A soft shoe covers the fixed jaw's plate on a bar clamp, so that the jaw doesn't mark the work. Heights are from the plate's foot.

- Plate: 29.5 mm wide, with a crown of R30.8 that tops out at 38.8 mm. It is 6.2 mm thick at the foot and thins evenly to 5.4 mm at the top, as its back leans toward the upright front face.
- In its front face, a recess 12 mm wide and 0.8 mm deep runs from 28 mm up to the top.
- Behind it stands the jaw's neck, under 20 mm wide where it meets the plate, up to 29 mm.
- The opposing pressure face is 33.5 mm across, centred at 21 mm.
- Force: 3 kN, at most 4.6 kN, square to the plate.
- The user pushes the shoe on from above by hand; it must not fall off, and can be replaced.
- Wet glue must not stick to it.
- Total thickness in front of the plate: at most 4 mm.
- 10,000 a year, plus spares.

Glue and finished timber point to HDPE: soft, slippery and tough enough to snap. Without its recess, the plate backs about 730 mm² of the 33.5 mm face, so the pressure is about 4.1 MPa at 3 kN and 6.3 MPa at 4.6 kN, and 2.5 mm of plastic in front is enough.

The pad is a sleeve with a T-slot, 36 mm wide and 44 mm high, and walls of 2.2 mm. Its lips reach behind the plate on both sides of a 21 mm window that clears the neck. The slot is 6.3 mm deep at its foot and narrows to 5.6 mm at the top, to suit the plate's 6.2 and 5.4 mm.

A barb 0.8 mm high and 10 mm wide snaps under the plate's foot, with 0.8 mm to spare for the scatter of a cast plate. In line with it, a land of the same width reaches into the plate's recess. The slot's front wall drafts toward the land's face, which leaves it 0.4 to 0.5 mm proud, so it stays at least 0.3 mm off the recess's floor and carries no load there. It is there so that the mould's core can pass the barb.

The sides draft by 0.5°. The lower front edge is rounded to R2, and the upright and crown edges to 0.8 mm.

The model, in CadQuery:

```python
"""Jaw pad; x from the plate's face, z from the pad's own foot, which sits 3 mm below the plate's.

The constants for faces, feet and tops are measured from the jaw's back and foot.
"""

import cadquery as cq

PLATE_FACE = 33
PLATE_FOOT = 143
PAD_BACK, PAD_FACE, PAD_W, PAD_WALL = 24.5, 35.5, 36, 2.2
PAD_FOOT, PAD_TOP, PAD_CROWN_R, PAD_EDGE_R, PAD_HEEL_R = 140, 184, 33, 0.8, 2
WINDOW_W, WINDOW_TOP = 21, 173
SLEEVE_DRAFT = 0.5  # the pad leans by as much, so that its face stands square to the rail
PAD_BARB, BARB_W, CATCH_GAP = 0.8, 10, 0.8  # the gap takes up the cast plate's height


def crown(radius):
    """A round bar along x, whose top gives the pad its crown."""
    return (
        cq.Workplane("YZ", origin=(-PAD_W, 0, PAD_TOP - PAD_FOOT - PAD_CROWN_R))
        .circle(radius)
        .extrude(2 * PAD_W)
    )


def pad_room():
    """The T-slot in the pad, open at its foot and through the window in its back; x from the plate's face."""
    depth, catch, window = PLATE_FACE - PAD_BACK - PAD_WALL, PLATE_FOOT - PAD_FOOT - CATCH_GAP, WINDOW_TOP - PAD_FOOT
    room = (
        cq.Workplane("XY")
        .center(-depth / 2, 0)
        .rect(depth, PAD_W - 2 * PAD_WALL)
        .extrude(PAD_TOP - PAD_FOOT, taper=SLEEVE_DRAFT)
        .intersect(crown(PAD_CROWN_R - PAD_WALL))
    )
    opening = cq.Workplane("XY").box(depth, WINDOW_W, window).translate((-depth, 0, window / 2))
    # A barb snaps under the plate; the land in line with it lets the mould's core pass
    barb = (
        cq.Workplane("XZ", origin=(0, BARB_W / 2, 0))
        .polyline([(0, 0), (0, catch), (-PAD_BARB, catch), (-PAD_BARB, catch - 0.5)])
        .close()
        .extrude(BARB_W)
    )
    land = (
        cq.Workplane("XZ", origin=(0, BARB_W / 2, 0))
        .center(-PAD_BARB / 2, window + (PAD_TOP - WINDOW_TOP) / 2)
        .rect(PAD_BARB, PAD_TOP - WINDOW_TOP)
        .extrude(BARB_W)
    )
    return room.union(opening).cut(barb).cut(land)


pad = (
    cq.Workplane("XY")
    .center((PAD_BACK + PAD_FACE) / 2 - PLATE_FACE, 0)
    .rect(PAD_FACE - PAD_BACK, PAD_W)
    .extrude(PAD_TOP - PAD_FOOT + 1, taper=SLEEVE_DRAFT)
    .intersect(crown(PAD_CROWN_R))
)
pad = pad.faces("<Z").edges(">X").fillet(PAD_HEEL_R)
pad = pad.edges().filter(lambda e: e.Center().z > PAD_HEEL_R + 1).fillet(PAD_EDGE_R)

result = pad.cut(pad_room())
```
